Water tank, upper part, for a robot that cleans windows. It must hold at least 60 ml, and the robot may hang at any angle on the pane. A separate floor plate closes it from below at z = 22 and stays on for good.

Origin mid-robot, z up from the glass, mm. Free room: x from 4 to 113, y below −31.5, outside R42.5 about the origin (a fan), within the outer housing (for x over 42 inside R65 about (73.5, 0), for x under 42 not beyond y = −58), and up to z = 57.

The spray's rubber seat plugs into the wall that faces −y, at x = 49, z = 27. That wall's outside lies at y = −56 there, flat for at least 7 mm to either side, and the hole is 6.6 across. A stick-on vent disc, 10 across, passes air but no water and goes on the roof at (84, −46). We make 50,000 a year.

The room is a crescent between the fan and the housing, and the tank follows both to hold 60 ml with some to spare. So its plan has an arc of R43.2 beside the fan and one of R63.8 along the housing, with a straight front at y = −56 for the spray's seat. With walls of 1.5 mm and a roof at z = 56 it holds about 70 ml.

It is moulded in ABS, open at the bottom and drafted 0.7°, so the core pulls straight out. ABS also welds well to a floor of the same plastic, which makes a tight joint without a gasket or screws. The roof's edges are rounded by 2.3 mm outside.

The 6.6 mm hole for the seat lies across the mould's opening and is made by a side pin. A 2.5 mm breather in the roof lets air in as the water goes. It is small enough to leave a broad flat ring for the vent disc to stick to.

CAD program (FreeCAD, mm):

```python
"""Tank."""

import math
import FreeCAD as App
import Part
from FreeCAD import Vector

END_X = 73.5
NOZZLE_X = 49
NOZZLE_Z = 27
TANK_Z, TANK_TOP, TANK_WALL = 20.5, 56, 1.5
TANK_X0, TANK_X1, TANK_Y0, TANK_Y1, TANK_R, TANK_FAN = 5, 112, -56, -32.2, 63.8, 43.2  # holds 70 ml
BREATHER = (84, -46)
BREATHER_D = 2.5
NOZZLE_Y = -60.2
SEAT_D = 13
SEAT_SPIGOT = 6.6


def lean(height, angle):
    return abs(height) * math.tan(math.radians(angle))


def arc(start, end, centre):
    """The shorter arc from start to end."""
    middle = (start + end - centre * 2).normalize() * (start - centre).Length
    return Part.Arc(start, centre + middle, end).toShape()


def drafted(grow, z0, z1, angle):
    """The outline at z0, drawn to z1 and narrowing on the way."""
    bottom = tank_plan(grow)
    bottom.translate(Vector(0, 0, z0))
    top = tank_plan(grow - lean(z1 - z0, angle))
    top.translate(Vector(0, 0, z1))
    return Part.makeLoft([bottom, top], True, True)


def fillet_top(shape, z, radius):
    return shape.makeFillet(radius, [e for e in shape.Edges if abs(e.CenterOfMass.z - z) < 0.001])


CASE_DRAFT = 0.7


def tank_plan(grow=0):
    r = 3.2
    fan, end = Vector(0, 0, 0), Vector(END_X, 0, 0)
    left, right, front, back = Vector(-1, 0, 0), Vector(1, 0, 0), Vector(0, -1, 0), Vector(0, 1, 0)

    # the slanted side, from the step to the end arc, and its outward normal
    step = Vector(NOZZLE_X + SEAT_D / 2 + 3, TANK_Y0, 0)
    x = step.x + 4
    along = (Vector(x, -math.sqrt(TANK_R**2 - (x - END_X) ** 2), 0) - step).normalize()
    slant = Vector(along.y, -along.x, 0)

    # centres of the corner fillets
    x = TANK_X0 + r
    fan_left = Vector(x, -math.sqrt((TANK_FAN + r) ** 2 - x * x), 0)
    front_left = Vector(x, TANK_Y0 + r, 0)
    step_in = step + Vector(r * (1 + slant.y) / slant.x, -r, 0)
    base = step - slant * r
    b = (base - end).dot(along)
    reach = -b + math.sqrt(b * b - (base - end).dot(base - end) + (TANK_R - r) ** 2)
    step_out = base + along * reach
    x = TANK_X1 - r
    end_right = Vector(x, -math.sqrt((TANK_R - r) ** 2 - (x - END_X) ** 2), 0)
    back_right = Vector(x, TANK_Y1 - r, 0)
    y = TANK_Y1 - r
    fan_back = Vector(math.sqrt((TANK_FAN + r) ** 2 - y * y), y, 0)

    # fillet centre, radius (negative in the hollow corner), outward normals of
    # the sides before and after it, and the centre of the next side if it is an arc
    corners = [
        (fan_left, r, (fan - fan_left).normalize(), left, None),
        (front_left, r, left, front, None),
        (step_in, -r, front, slant, None),
        (step_out, r, slant, (step_out - end).normalize(), end),
        (end_right, r, (end_right - end).normalize(), right, None),
        (back_right, r, right, back, None),
        (fan_back, r, back, (fan - fan_back).normalize(), fan),
    ]
    ends = [(c + n0 * (k + grow), c + n1 * (k + grow)) for c, k, n0, n1, _ in corners]
    edges = []
    for i, (centre, _, _, _, side_centre) in enumerate(corners):
        start, stop = ends[i]
        following = ends[(i + 1) % len(ends)][0]
        edges.append(arc(start, stop, centre))
        if side_centre is None:
            edges.append(Part.LineSegment(stop, following).toShape())
        else:
            edges.append(arc(stop, following, side_centre))
    return Part.Wire(edges)


TANK_SEAM = TANK_Z + TANK_WALL

room = drafted(-TANK_WALL, TANK_SEAM, TANK_TOP - TANK_WALL, CASE_DRAFT)
room = fillet_top(room, TANK_TOP - TANK_WALL, 0.8)

tank = drafted(0, TANK_SEAM, TANK_TOP, CASE_DRAFT)
tank = fillet_top(tank, TANK_TOP, 2.3)
tank = tank.cut(room)
tank = tank.cut(Part.makeCylinder(SEAT_SPIGOT / 2, 8, Vector(NOZZLE_X, NOZZLE_Y, NOZZLE_Z), Vector(0, 1, 0)))
tank = tank.cut(Part.makeCylinder(BREATHER_D / 2, 3 * TANK_WALL, Vector(*BREATHER, TANK_TOP - 2 * TANK_WALL)))

result = tank
Part.show(result)
```
